Cables for a computer, a safety scanner and some sensors leave our robot's column at the back, near the floor. They should end in sockets there, so that the equipment can be unplugged.

The column's rear face is flat, 10 mm thick steel, with an opening 120 mm wide and 80 mm high. Take the opening's middle as datum. Your part closes it and carries five round panel sockets. Each screws in with an M16 x 1.5 thread, has a hexagonal collar 20 mm across the flats in front, and reaches 8 mm in behind. All five must lie within the opening.

Loads are only those of plugging and the odd tug on a cable. The part has to come off from outside for wiring. It is scuffed by shoes and mops, in a dry room. Ten a year are needed.

Five sockets in one row, 24 mm apart, take up 96 mm between the outer centres and fit the 120 mm opening. The pitch leaves a gap between neighbouring collars, whichever way each hexagon stops.

The sockets screw straight into the plate, so no nuts are needed behind it. That sets the thickness: 4 mm of steel gives 2.7 turns of the 1.5 mm pitch, enough for a hand-tightened socket. A 2 mm sheet would hold barely more than one turn.

The plate is 154 x 100 mm and overlaps the opening by 17 mm at the sides and 10 mm above and below. Four M5 screws at ±68 and ±35 mm go into the column's wall, with their centres 8 mm outside the opening.

S235 is laser cut, tapped and tumbled to take off the sharp edges. Zinc plating suits it better than paint here, since paint would clog the threads.

The part in CadQuery (millimetres):

```python
"""Outlet plate."""

import cadquery as cq

CLEAR = {5: 5.5}
PANEL_T = 4

OUTLET_SCREWS = [(x, y) for x in (-68, 68) for y in (-35, 35)]
OUTLETS = [(x, 0) for x in (-48, -24, 0, 24, 48)]

width = 154
height = 100
thickness = PANEL_T
r = 6

result = (
    cq.Workplane("XY")
    .box(width, height, thickness, centered=(True, True, False))
    .edges("|Z")
    .fillet(r)
    .faces(">Z")
    .workplane(origin=(0, 0, thickness))
    .pushPoints(OUTLET_SCREWS)
    .hole(CLEAR[5])
    .faces(">Z")
    .workplane(origin=(0, 0, thickness))
    .pushPoints(OUTLETS)
    .hole(16)
)
```
